The slide's underside has four M3 mounting holes, and customers often leave them unused. We want something that keeps dust and chips out until a hole is needed. It must push in by thumb, stay in when the slide is turned over or shaken, and come out undamaged with a fingernail or small blade.

Each hole begins with a centring seat 5 mm across and 1.3 deep. From the seat's floor, which is the datum, an M3 thread runs 5.45 mm deep. Its core is 2.5. The underside lies flat on a machine plate, so nothing may stand out of the seat. There is no load, just some oil and grease about. Four to a slide makes 4,800 a year.

A rubber stopper needs no thread of its own. It is pressed in NBR, which stands oil, in a shut mould parted at the outer face.

The stem is 2.9 across and 2.5 long. The crests of the M3 thread, about 2.5 across, squeeze it and hold it like barbs, yet it pulls straight out. A tapered tip starts it in the hole.

The head is 5.2 across, so the 5 mm seat grips it lightly too. At 1.2 thick in a 1.3 deep seat it stays 0.1 below the surface and can't lift the slide off its plate.

A flush round head would be hard to get hold of. One side is therefore cut off 1.8 from the middle, leaving a gap of up to 0.7 to the seat's wall. The cut face slopes in by another 0.3 toward the floor, which forms a lip that a nail or blade gets under.

The part in CadQuery (millimetres):

```python
"""Hole cap."""

import cadquery as cq

LEAD_IN = 0.3
CAP_D, CAP_T = 5.2, 1.2  # head, as moulded
CAP_STEM_D, CAP_STEM_L = 2.9, 2.5  # squeezed by the crests of the M3 thread
CAP_LIP, CAP_UNDERCUT = 1.8, 0.3  # one side of the head is cut back to a lip that a nail or blade gets under


def half_section(points):
    """A turned outline from (diameter, z) corners."""
    return cq.Workplane("XZ").polyline([(d / 2, z) for d, z in points]).close()


def stopper(stem, length):
    """Origin in the face that lies on the seat's floor."""
    return half_section([(0, -CAP_T), (CAP_D, -CAP_T), (CAP_D, -LEAD_IN), (CAP_D - 2 * LEAD_IN, 0), (stem, 0), (stem, length - 2 * LEAD_IN),
                         (stem - 2 * LEAD_IN, length), (0, length)]).revolve(360, (0, 0, 0), (0, 1, 0))


lip_cut = (
    cq.Workplane("XZ")
    .polyline([(CAP_LIP - CAP_UNDERCUT, 0), (CAP_LIP, -CAP_T / 2), (CAP_LIP, -CAP_T), (CAP_D, -CAP_T), (CAP_D, 0)])
    .close()
    .extrude(CAP_D, both=True)
)
cap = stopper(CAP_STEM_D, CAP_STEM_L).cut(lip_cut)

result = cap
```
